Where a 24 kV rod, 15 mm in diameter, passes a tank cover, an earthed sleeve round it must take the electric field away from the hole's edge. The sleeve is cast inside resin, which has to fill both sides of it and stay bonded as it shrinks.

Datum: rod axis, z 0 at the sleeve's middle. The cover's outer face is at z −11.
- Three earthing stems come in radially at z 7, at 0, 120 and 240 degrees. They stop at radius 19.96, and a pip 3.3 mm in diameter and 0.3 mm long goes on inward. They are soldered on and also centre the sleeve.
- Two hoops of 2 mm wire, 39.3 mm outside, sit inside the ends, centred at z ±24.7, and should stand slightly proud.

The resin outside is only 48.5 mm across at the plug end. We build 20,000 a year.

Resin has to pass through the sleeve, so it is pierced all over. I stamp it from 0.4 mm C260 brass strip, roll it to 40 mm outside and weld the seam. Brass solders readily to stems and hoops. At 40 mm it leaves 4.25 mm of resin at the plug end.

There are 13 staggered rows of 3.4 mm holes, 3.5 mm apart, which open just over half of the strip. The webs stay near 0.67 mm, more than 1.5 thicknesses, so that they survive piercing. One row lies at z 7 with holes at the three stem angles, each 0.1 mm larger than the pip.

The length is 50 mm, so the hoops stand 0.7 mm proud. Each end keeps a 2.3 mm plain band for their solder. Another plain band, about 5 mm wide, lies at 180 degrees for the weld.

CAD program (build123d, mm):

```python
"""Earth screen."""

from build123d import *

SCREEN_D, SCREEN_T, SCREEN_L = 40, 0.4, 50
SEAM = 0.1  # welded shut; drawn without the bead
MESH_D, MESH_AROUND, MESH_ROWS, MESH_PITCH = 3.4, 30, 13, 3.5


def mesh_holes():
    """(angle, z) of the screen's holes, in staggered rows that leave a plain band for the seam at -x."""
    return [(step * 180 / MESH_AROUND, (row - MESH_ROWS // 2) * MESH_PITCH) for row in range(MESH_ROWS)
            for step in range(2 - MESH_AROUND + row % 2, MESH_AROUND - 1, 2)]


with BuildPart() as screen:
    with BuildSketch():
        Circle(SCREEN_D / 2)
        Circle(SCREEN_D / 2 - SCREEN_T, mode=Mode.SUBTRACT)
        Rectangle(SCREEN_D, SEAM, align=(Align.MAX, Align.CENTER), mode=Mode.SUBTRACT)
    extrude(amount=SCREEN_L / 2, both=True)
    with Locations(*[Rot(0, 0, angle) * Pos(SCREEN_D / 2, 0, z) * Rot(0, 90, 0) for angle, z in mesh_holes()]):
        Cylinder(MESH_D / 2, 4 * SCREEN_T, mode=Mode.SUBTRACT)

result = screen.part
```
